A drone's landing leg swings through 72° on a fixed steel pin. This part is the bearing between them.
- Pin: 3.97 mm stainless steel, held at both ends.
- Leg: aluminium fork root, 13.6 mm wide, with a 6.00 mm reamed bore. It swings between two aluminium cheeks 14.0 mm apart.
- Load: a hard, drifting landing puts about 24 N m on the leg, which a nut 16 mm from the pin holds. The pin then feels about 1.5 kN, with the leg at rest.
- Motion: one slow swing, about 5 s, after each take-off and before each landing.
- Grease, but no seal; dust from grass and gravel.
- 1,000 a year.

High load at rest and slow, rare movement suit a plain bearing. Rolling bearings would not fit in the 1 mm between pin and bore. I choose phosphor bronze, which stands grit and scant grease. The pressure is 1,500 N over 4 × 13.8 mm, about 27 MPa.

The outside is 6.02 mm, a light press in the leg's bore. The bore is 4.02 mm. Pressing closes it by up to 0.02 mm, which leaves at least 0.03 mm on the pin. Turning and reaming in one chucking keeps the two concentric.

Length is the one real choice. At 13.8 mm the bush stands 0.1 mm proud of the leg on each side, so bronze rubs on the cheeks instead of aluminium on aluminium, and 0.2 mm of end play remains. One end tapers to 5.6 mm over 0.4 mm, to start it straight in the press.

The part in build123d (millimetres):

```python
"""Pivot bush."""

from build123d import *

PIN_D = 4
BUSH_D = 6
PIVOT_BUSH = ([(5.6, -6.9), (BUSH_D + 0.02, -6.5), (BUSH_D + 0.02, 6.9)], [(PIN_D + 0.02, -6.9), (PIN_D + 0.02, 6.9)])


def turned(outside, inside=(), mode=Mode.ADD):
    inside = inside or [(0, outside[0][1]), (0, outside[-1][1])]
    with BuildSketch(Plane.XZ) as section:
        Polygon(*[(d / 2, z) for d, z in [*outside, *reversed(inside)]], align=None)
    revolve(section.sketch, Axis.Z, mode=mode)


profile = PIVOT_BUSH

with BuildPart() as part:
    turned(*profile)

result = part.part
```
